Each jaw of a small underwater grabber swings 46° on one of these. The jaw's tongue is 7 mm thick and sits in a fork with a 7.2 mm slot and outer faces 16 mm apart; all bores are 4 mm. Full grip on a wide object loads the pivot with 900 N. The customer's own technicians change jaws with hand tools, so it has to come out and go back without damage. The joint is open to salt water and sand. With two in every grabber, 4,000 are used a year.

Salt water, sliding and repeated removal point to 316, turned from bar, tumbled and passivated.

The shank is 3.96 mm, a free fit in the 4 mm bores. It is in double shear at 900/(2·12.3) = 37 MPa. Bending is harsher: with the load spread evenly over tongue and ears, 450·4.05 = 1,820 N mm gives about 300 MPa. That is too much for annealed 316, so the bar must be cold-drawn, and the joint deserves a load test.

A head, 6.5 mm across and 1.2 mm thick, stops it on one side. On the other, a groove 3.2 mm in diameter and 0.65 mm wide takes a standard E-clip, which a screwdriver pushes off. The groove starts 16.1 mm from the head, leaving 0.1 mm of play over the fork, and it lies outside the loaded length. The tip is chamfered to find the three bores.

The model, in FreeCAD:

```python
"""Pivot pin."""

import FreeCAD as App
import Part
from FreeCAD import Vector

PIVOT_D = 4
FORK_H = 16
PIVOT_GRIP = FORK_H + 0.1
PIVOT_PIN_OUT = [(6.5, 1.2, 0.3), (6.5, 0), (PIVOT_D - 0.04, 0), (PIVOT_D - 0.04, -PIVOT_GRIP - 2, 0.3)]
PIVOT_PIN_GROOVE = (3.2, -PIVOT_GRIP - 0.325, 0.65)


def chamfer_end(shape, z, edge):
    """Chamfer the round edge at height z."""
    rim = [e for e in shape.Edges if abs(e.CenterOfMass.z - z) < 1e-5]
    return shape.makeChamfer(edge, rim)


def groove(d, z, width, to):
    """The ring of a groove (diameter, middle, width) that runs out to the diameter `to`."""
    base = Vector(0, 0, z - width / 2)
    return Part.makeCylinder(to / 2, width, base).cut(Part.makeCylinder(d / 2, width, base))


def make_pivot_pin():
    head_d, top, head_edge = PIVOT_PIN_OUT[0]
    shank_d, end, shank_edge = PIVOT_PIN_OUT[-1]
    head = chamfer_end(Part.makeCylinder(head_d / 2, top), top, head_edge)
    shank = chamfer_end(Part.makeCylinder(shank_d / 2, -end, Vector(0, 0, end)), end, shank_edge)
    pin = head.fuse(shank).removeSplitter()
    return pin.cut(groove(*PIVOT_PIN_GROOVE, 5))


result = make_pivot_pin()
Part.show(result)
```
